This shaft turns at 25 rpm and works both legs of a walking mannequin, 4.5 million turns a year. Distances are from its middle, the same on both sides.

A torque limiter with a 15 mm keyed bore (5 mm key, DIN 6885) covers 0 to 16 mm and passes 4 N m. A spacer follows, then a 6002 ball bearing at 20 to 29 mm, another spacer, and a crank with a 12 mm square hole from 33 to 43 mm. The two cranks point opposite ways. Against each crank's outer seat, at 43 mm, lies a washer for a countersunk M6 screw.

The limiter, spacers, bearing inner rings and cranks must turn as one, without working loose under reversing load. When someone pushes a foot at the end of a stride, a link pulls on one crank with up to 1.15 kN, 54 mm from the middle. We build 200 a year, for indoor use.

Reversing torque works set screws loose, so the shaft drives by shape: a key in the middle and a square at each end.

It is a 15 mm bar, 85 mm long, in quenched and tempered 42CrMo4. Under the worst pull the bending at the bearing's centre is 1,150 x 29.5 / 331 = 102 MPa, with about as much at the keyway, far below this steel's yield, which leaves room for millions of reversals.

One diameter runs right through, so bearings, spacers and limiter all go on from the ends, and both seats are ground together. The squares are milled 11.96 mm across flats, 0.04 mm under the cranks' holes. Their corners stay on the 15 mm round. Both squares have the same orientation, so the cranks can sit exactly opposite.

Each end stops at 42.5 mm, 0.5 mm short of the washer. The M6 screws, in threads 16 mm deep, therefore clamp the whole stack and not the shaft's own end. The keyway is 5 mm wide, 3 mm deep and 20 mm long. The shaft is oiled, not plated.

CAD program (CadQuery, mm):

```python
"""Crankshaft. It ends short of the cranks and their washers, so that its two screws clamp cranks, spacers, inner rings and slip hub into one."""

import math
import cadquery as cq

BREAK = 0.5  # lead-in chamfer on bores, spigots and shaft ends
PITCH = {3: 0.5, 4: 0.7, 5: 0.8, 6: 1, 8: 1.25, 10: 1.5}
FRAME_Y = 20
FRAME_T = 5
BEARING_D = 15
HOUSING_FLANGE = 4
SPACER_L = 4
SQUARE = 12
SQUARE_PLAY = 0.04
END_GAP = 0.5
END_TAP = 16
CRANK_T = 12
CRANK_RECESS = (19, 2)
CRANK_KEY = (5, 3, 2.3)
KEY_L = 20
KEY_Y = -4
FRAME_OUT = FRAME_Y + FRAME_T
CRANK_Y = FRAME_OUT + HOUSING_FLANGE + SPACER_L
SQUARE_L = CRANK_T - CRANK_RECESS[1]
SHAFT_END = CRANK_Y + SQUARE_L - END_GAP


def tap_drill(d):
    return round(d - PITCH[d] + 0.01, 1)


def drilled_depth(d, depth):
    return math.ceil(depth + 3 * PITCH[d])


def blind_thread(body, face, d, depth):
    """A tapped hole into the middle of an end face, with its deeper pilot hole."""
    return (
        body.faces(face)
        .workplane(origin=(0, 0, 0))
        .cboreHole(tap_drill(d), d, depth, drilled_depth(d, depth))
    )


def key_place(d, key):
    """The floor of the keyway in the +x side of a shaft along z."""
    return cq.Plane(origin=(d / 2 - key[1], 0, KEY_Y), xDir=(0, 0, 1), normal=(1, 0, 0))


def square_end(end, length):
    """A round of the bearings' bore with four flats, under z = end and with a chamfer at its end."""
    base = cq.Workplane("XY", origin=(0, 0, end - length))
    flats = base.rect(SQUARE - SQUARE_PLAY, SQUARE - SQUARE_PLAY).extrude(length)
    return (
        base.circle(BEARING_D / 2)
        .extrude(length)
        .faces(">Z")
        .edges()
        .chamfer(BREAK)
        .intersect(flats)
    )


stub = square_end(SHAFT_END, SQUARE_L)
keyway = (
    cq.Workplane(key_place(BEARING_D, CRANK_KEY))
    .slot2D(KEY_L, CRANK_KEY[0])
    .extrude(CRANK_KEY[1])
)

shaft = (
    cq.Workplane("XY")
    .circle(BEARING_D / 2)
    .extrude(SHAFT_END - SQUARE_L, both=True)
    .union(stub)
    .union(stub.rotate((0, 0, 0), (1, 0, 0), 180))
    .cut(keyway)
)
for face in (">Z", "<Z"):
    shaft = blind_thread(shaft, face, 6, END_TAP)

result = shaft
```
